This part joins a planetary gearbox to a worm drive and carries the gearbox's output shaft. z = 0 is the drive's face; the gearbox is on the + side.

- Drive: 66 mm square, recess 40 mm across and 3 deep, four M6 screws on a 53 mm square, put in from the gearbox side. An O-ring lies in the drive's face.
- Shaft: two 6002 bearings (32 x 9), from z = 3 to 21, held by a 32 mm bore circlip.
- Ring gear: 57.96 mm outside, front face at z = 26. It has four M4 threads on a 51 mm circle at 0, 90, 180 and 270 deg, and two 4.1 mm holes for 4 mm dowels on the same circle at 45 and 225 deg.
- Outer tube: bore 61 mm, glued on from z = 10.

Torque is 66 N m at the current limit, 115 in an unlimited stall. The drive holds the worm's thrust without this part. 2,000 a year.

The drive holds its thrust without this part, so aluminium 6061-T6 will do and keeps weight off the overhung end. The square and pilot are milled from bar, and the rest is turned.

What matters is that shaft and ring gear share an axis. The 32 mm bearing seat and the 58 mm socket, 3 mm deep, are therefore turned in one holding, and the socket alone centres the gear. The dowels are pressed into 3.98 mm holes here and are loose in the gear, so they do not fight the socket.

Four M4 screws clamp the gear from the drive's side. At 4.4 kN each they hold 4 x 4.4 x 0.15 x 25.5 = 67 N m by friction, just the current limit's torque; the dowels take the rest of a stall. Their heads are sunk 5 mm, so the face lies flat on the drive.

The plate is 10 mm thick. Behind it a 60.85 mm spigot leaves 0.15 mm on the diameter for the tube's glue.

CAD program (CadQuery, mm):

```python
"""Motor flange. Square flange and bearing housing in one, with z = 0 on the drive's face."""

from math import radians, tan
import cadquery as cq

LEAD_IN = 0.5  # chamfer on bores, spigots and shaft ends
SLIP = 0.04  # off the diameter of a spigot or a sliding shaft
PRESS = 0.02  # on the diameter of a pressed shank or pin
BARREL_END, SQUARE, CORNER_R = 70, 66, 5
PLATE_SCREW_PITCH = 53
PLATE_SCREW_D = 6
ADAPTER_T = 12
FLANGE_T = 10
PILOT_D = 40
PILOT_L = 2.5
ADAPTER_BORE = 27
FLANGE_X = BARREL_END + ADAPTER_T
SHAFT_BEARING = (15, 32, 9)  # 6002
SHAFT_BEARING_X = 85
BORE_CLIP = (33.7, 27.5, 1.2)
CLIP_PLAY = 0.1
SHAFT_SHOULDER = SHAFT_BEARING_X + 2 * SHAFT_BEARING[2]
GEARBOX_X, GEARBOX_D, GEARBOX_SOCKET = 108, 58, 3
TIE_CIRCLE = 51
TIE_SCREW = (4, 30)
TIE_COUNTERBORE = (7.5, 5)
DOWEL, DOWEL_ANGLE, DOWEL_DEPTH = (4, 12), 45, 7
FLANGE_SEAT = (61, 20)
BOND_GAP = 0.15
CLEARANCE = {3: 3.4, 4: 4.5, 5: 5.5, 6: 6.6}  # ISO 273


def turned(*points):
    """Revolves a half section about Z. A point is (r, z)."""
    return cq.Workplane("XZ").polyline(points).close().revolve(360, (0, 0), (0, 1))


def drilled(d, depth, point=140):
    """The room of a blind hole that runs down from z = 0, with its drill point."""
    return turned((0, 1), (d / 2, 1), (d / 2, -depth), (0, -depth - d / 2 / tan(radians(point / 2))))


def square_plate(thickness):
    """The square of the barrel's ends with its four screw holes, from z = 0 up."""
    return (
        cq.Workplane("XY")
        .box(SQUARE, SQUARE, thickness, centered=(True, True, False))
        .edges("|Z")
        .fillet(CORNER_R)
        .faces(">Z")
        .workplane()
        .rarray(PLATE_SCREW_PITCH, PLATE_SCREW_PITCH, 2, 2)
        .hole(CLEARANCE[PLATE_SCREW_D])
    )


TUBE_SPIGOT_D = FLANGE_SEAT[0] - BOND_GAP

floor, seat, shoulder = GEARBOX_X - FLANGE_X, SHAFT_BEARING[1] / 2, SHAFT_BEARING_X - FLANGE_X
rim = floor + GEARBOX_SOCKET
pilot_r, spigot_r = (PILOT_D - SLIP) / 2, TUBE_SPIGOT_D / 2

housing = turned(
    (0, -PILOT_L),
    (pilot_r - LEAD_IN, -PILOT_L),
    (pilot_r, -PILOT_L + LEAD_IN),
    (pilot_r, FLANGE_T),
    (spigot_r, FLANGE_T),
    (spigot_r, rim - LEAD_IN),
    (spigot_r - LEAD_IN, rim),
    (0, rim),
)
bore = turned(
    (0, -PILOT_L),
    (ADAPTER_BORE / 2, -PILOT_L),
    (ADAPTER_BORE / 2, shoulder),
    (seat, shoulder),
    (seat, floor - LEAD_IN),
    (seat + LEAD_IN, floor),
    (GEARBOX_D / 2, floor),
    (GEARBOX_D / 2, rim),
    (0, rim),
)
clip_groove = (
    cq.Workplane("XY", origin=(0, 0, SHAFT_SHOULDER - FLANGE_X))
    .circle(BORE_CLIP[0] / 2)
    .extrude(BORE_CLIP[2] + CLIP_PLAY)
)
dowel_hole = drilled(DOWEL[0] - PRESS, DOWEL_DEPTH).val()
dowel_holes = (
    cq.Workplane("XY", origin=(0, 0, floor))
    .polarArray(TIE_CIRCLE / 2, DOWEL_ANGLE, 360, 2)
    .eachpoint(lambda loc: dowel_hole.moved(loc), True)
)

flange = square_plate(FLANGE_T).union(housing).cut(bore).cut(clip_groove)
flange = (
    flange.copyWorkplane(cq.Workplane("YX"))
    .polarArray(TIE_CIRCLE / 2, 0, 360, 4)
    .cboreHole(CLEARANCE[TIE_SCREW[0]], TIE_COUNTERBORE[0], TIE_COUNTERBORE[1], floor)
)
result = flange.cut(dowel_holes)
```
